- Datum: rotor axis, on the top of the motor's lid; z up.
- Job: hold the stator and both bearings of a drone's outrunner motor.
- Lid: a pilot of 23.96 mm diameter rises 2 mm; four M4 screws come up at 17.5 mm radius, at 45°, 135°, 225° and 315°, reaching z = 7.
- Bearings: 12 x 24 x 6 mm, at z = 3.5 to 9.5 and 17.5 to 23.5. A spring pushes the lower outer ring up with 35 N.
- Stator: 46 mm bore, z = 5 to 21, with a 3 mm keyway at 45°. Its windings start at 28 mm radius and reach z = 24.
- Turning bell: underside at z = 27; a 15.6 mm spacer comes down from it to the upper bearing.
- The air gap to the magnets is only 0.5 mm.
- Load: 178 N of thrust, upward through the upper bearing; 6.7 N m on the stator.
- 1,200 a year.

With a 0.5 mm air gap, bearings and stator must share one axis. I turn the part from 6061-T6 bar and cut both bearing seats and the stator seat in one chucking.

The bearings share a straight bore of 24.02 mm. The upper ring is bonded under a 1.5 mm lip; the lower one slides, so the spring can preload the pair. Thrust and preload shear the lip with 213 N / (π x 24 x 1.5 mm²) = 1.9 MPa.

The stator slides on from below against a 50 mm collar, which stays clear of the windings. Its seat is 45.94 mm, leaving room for retaining compound. At 6.7 N m the bond sees about 0.13 MPa. A dowel in a reamed hole sets the stator's angle.

Four M4 threads, 9 mm deep, take the lid's screws. Four 7 mm holes between them run right through.

The model, in CadQuery:

```python
"""Stator carrier. z = 0 lies 44 mm under the top of the motor's lid."""

import math
import cadquery as cq

PITCH = {3: 0.5, 4: 0.7, 5: 0.8, 6: 1}
LEAD_IN, REAM_ROOM = 0.4, 0.6
BOND = 0.06  # play of a turned seat that is set in retaining compound
LID_TOP = 44
CARRIER_TAP = 9
STATOR_BORE = 46
STATOR_TO = 65
BEARING_D = 24
BEARING_W = 6
BEARING_Z = (47.5, 61.5)
BEARING_SLIDE = 0.02
CARRIER_TOP, CARRIER_LIP, CARRIER_COLLAR, CARRIER_SCREW_R = 69, 21, 50, 17.5
KEY_SEAT = 2.97
KEY_L = 6
KEY_OUT = 1.5
KEY_Z = 61.5
KEY_ANGLE = 45


def drill(at, d, depth):
    return at.circle(d / 2).extrude(depth)


def tap(at, m, depth):
    """Tapped holes; a blind one is drilled three pitches deeper."""
    return drill(at, m, depth).union(drill(at, m - PITCH[m], depth + 3 * PITCH[m]))


def ream(at, d, depth):
    """Blind reamed holes, with the end of the drill's hole under them."""
    return drill(at, d, depth).union(drill(at, round(d - 0.2, 1), depth + REAM_ROOM))


def carrier_profile():
    seat, bore, top = (STATOR_BORE - BOND) / 2, (BEARING_D + BEARING_SLIDE) / 2, BEARING_Z[1] + BEARING_W
    return [(bore + LEAD_IN, LID_TOP), (seat - LEAD_IN, LID_TOP), (seat, LID_TOP + LEAD_IN), (seat, STATOR_TO), (CARRIER_COLLAR / 2, STATOR_TO), (CARRIER_COLLAR / 2, CARRIER_TOP),
            (CARRIER_LIP / 2, CARRIER_TOP), (CARRIER_LIP / 2, top), (bore, top), (bore, LID_TOP + LEAD_IN)]


CARRIER_VENT_D = 7
KEY_WAY = cq.Vector(-math.cos(math.radians(KEY_ANGLE)), -math.sin(math.radians(KEY_ANGLE)), 0)
KEY_AT = KEY_WAY * (-STATOR_BORE / 2) + cq.Vector(0, 0, KEY_Z)

underside = cq.Workplane("XY", origin=(0, 0, LID_TOP))
screws = underside.polarArray(CARRIER_SCREW_R, 45, 360, 4)
vents = underside.polarArray(CARRIER_SCREW_R, 0, 360, 4)
key = cq.Workplane(cq.Plane(origin=KEY_AT, xDir=(0, 0, 1), normal=KEY_WAY))

carrier = (
    cq.Workplane("XZ")
    .polyline(carrier_profile())
    .close()
    .revolve(360, (0, 0), (0, 1))
    .cut(tap(screws, 4, CARRIER_TAP))
    .cut(drill(vents, CARRIER_VENT_D, CARRIER_TOP - LID_TOP))
    .cut(ream(key, KEY_SEAT, KEY_L - KEY_OUT))
)

result = carrier
```
